Behind each door of a tractor cab is a narrow bay that has to be closed and glazed, since the driver looks back through it when reversing. We need 120 a year.

Datum: the rear post's rear face and lower end, x forward, z up. The two posts are 50 mm square steel tubes, at x 0 to 50 and x 228 to 278, with outer faces flush. A roof tube lies across their tops from z 1,044. A drip rail on it starts at z 1,065. The rear post stands on a foot 8 mm thick, which should be hidden, and the deck is 16 below the posts. A rubber strip 10 high, stuck under the panel's lower edge, seals it to the deck and has to be squeezed to 8. The pane is 5 mm glass, bonded from inside, and must go in between the posts. Give as much view as you can. Weather outside, no structural load.

View comes first, so the window takes nearly the full width between the posts: it measures 158 x 1,024 mm. A lip of 10 mm remains beside each post. The pane can overlap it by 8 mm for its bond and still have 2 mm to the tube. The height follows the same rule: the window runs from z 10, 10 mm above the rear post's foot, to z 1,034, 10 mm under the roof tube. A window of 880 mm, with 129 mm of sheet below it and 35 mm above, would give away 144 mm of view. Two neighbours have to suit, and are asked of their designers: a pane of 174 x 1,040 mm, which keeps 2 mm to foot and roof tube too, and an opening of 158 x 1,024 mm in the frame that is welded round the window outside.

The panel is 2 mm S235 sheet, which welds to the steel posts. Flat, with nothing to bend, it is laser cut in one pass. It is 278 mm wide, flush with the posts' outer edges. Its lower edge hangs 8 mm below them to hide the rear post's foot, which leaves 8 mm over the deck for the rubber strip, and its top laps 10 mm over the roof tube and stays 11 mm under the drip rail.

The window's corners are rounded to 10 mm. All cut edges are broken by 0.3 mm, since hands touch them and paint thins on a sharp edge.

CAD program (CadQuery, mm):

```python
"""Quarter panel. Drawn in the tractor's coordinates, z up: the brief's datum lies at x -378, z 936, and y = 0 is the middle of the sheet."""

import cadquery as cq

EDGE_BREAK = 0.3  # on the cut edges of outside plates, which are too large to tumble: brushed at the bench before coating
WAIST_Z = 920
TUBE = 50
HOOP_Z = 2005
BACK_X = -378
POST_X = -125
PAD_T = 8
FOOT_T = 8
PANEL_T = 2
CAB_Z = WAIST_Z + PAD_T + FOOT_T
QUARTER_WINDOW = (-318, -160, 946, 1970)  # 10 clear of posts, foot and roof tube, for the pane's bond


def panel(u0, u1, v0, v1, r, thickness):
    """A plate with rounded corners, centred on y = 0."""
    return (
        cq.Workplane("XZ", origin=((u0 + u1) / 2, 0, (v0 + v1) / 2))
        .rect(u1 - u0, v1 - v0)
        .extrude(thickness / 2, both=True)
        .edges("|Y")
        .fillet(r)
    )


result = (
    panel(BACK_X, POST_X + TUBE / 2, CAB_Z - FOOT_T, HOOP_Z - 15, 3, PANEL_T)
    .cut(panel(*QUARTER_WINDOW, 10, 2 * PANEL_T))
    .faces("<Y or >Y")
    .edges()
    .chamfer(EDGE_BREAK)
)
```
